A user switches a desk robot on, and stops it, by pressing one button on its side. The button passes the press to a small switch inside. Heights are in mm from the top of the switch's plunger at rest, outward positive, on the button's axis.
- Switch: 3.4 N to operate, 0.25 travel, returns by itself. The plunger is 2 across; the switch body, 5.2 square, ends at -0.4.
- Side panel: round hole of 7.6, inner seat at 1.4, outer face at 4.3. The robot is gripped here, and a panel pushed inward must not press the switch.
- Two flat posts on the panel stand 9.2 apart, one on each side of the axis. Their ends stand on the switch's circuit board, at -1.5. Otherwise 11 across is free behind the panel.
- The button can't fall out or turn, and a fingertip finds it without looking.
- It drops into the panel from inside.
- 10,000 a year, indoors.

Captive, keyed and hard against the switch: those three needs give a stepped plug with a flange and a stem. It is moulded in ABS in one piece, with a plain open-and-shut tool.

The cap is 7.4 mm across, which leaves 0.1 mm all round in its hole, and stands 0.8 mm above the panel's outer face so that a finger finds it. The flange is 9.8 mm across, too large for the hole. Two flats, 8.8 mm apart, fit between the posts and stop it turning.

The flange's upper face lies 0.2 mm below the panel's seat. A gripped panel can move in by that much before it touches the button, and its posts, which stand on the switch's board, stop it before then.

A 2.4 mm stem rests on the plunger and reaches 0.1 mm below the flange, so only the stem presses. The cap is cored round it, leaving a 1.1 mm side wall and a 1.6 mm top, to lessen the sink in the visible face. A slight mark can still show over the stem, whose root, 2.5 mm across, is thicker than the top; look for it on the first mouldings.

The model, in CadQuery:

```python
"""Button. Z points outward, and z = 0 is the flange's upper face, 1.2 above the top of the switch's plunger.
BUTTON_TOP, BUTTON_SEAT and SWITCH_X (the inner face of the switch's board) count from the robot's middle."""

import cadquery as cq

DRAFT = 0.6
BUTTON_D = 7.4
BUTTON_TOP = 40.6
BUTTON_SEAT = 36.7
BUTTON_FLANGE = (9.8, 8.8, 1.1)
PCB_T = 1.6
SWITCH_X = 32.4
SWITCH_H = 1.5


def make_button():
    high, (d, flats, thick), stem = BUTTON_TOP - BUTTON_SEAT, BUTTON_FLANGE, BUTTON_SEAT - SWITCH_X - PCB_T - SWITCH_H
    button = cq.Workplane("XY").circle(BUTTON_D / 2).extrude(high).faces(">Z").edges().fillet(0.5)
    mark = cq.Workplane("XY", origin=(0, 2.3, high)).circle(0.5).extrude(-0.3)  # finger mark
    # keyed flange, coring, and the stem that stands on the switch
    flange = (
        cq.Workplane("XY")
        .circle(d / 2)
        .extrude(-thick)
        .intersect(cq.Workplane("XY").rect(2 * d, flats).extrude(-thick))
    )
    core = cq.Workplane("XY", origin=(0, 0, -thick)).circle(5.2 / 2).extrude(thick + high - 1.6, taper=DRAFT)
    post = cq.Workplane("XY", origin=(0, 0, -stem)).circle(2.4 / 2).extrude(stem + high - 1.5, taper=-DRAFT)
    return button.cut(mark).union(flange).cut(core).union(post)


result = make_button()
```
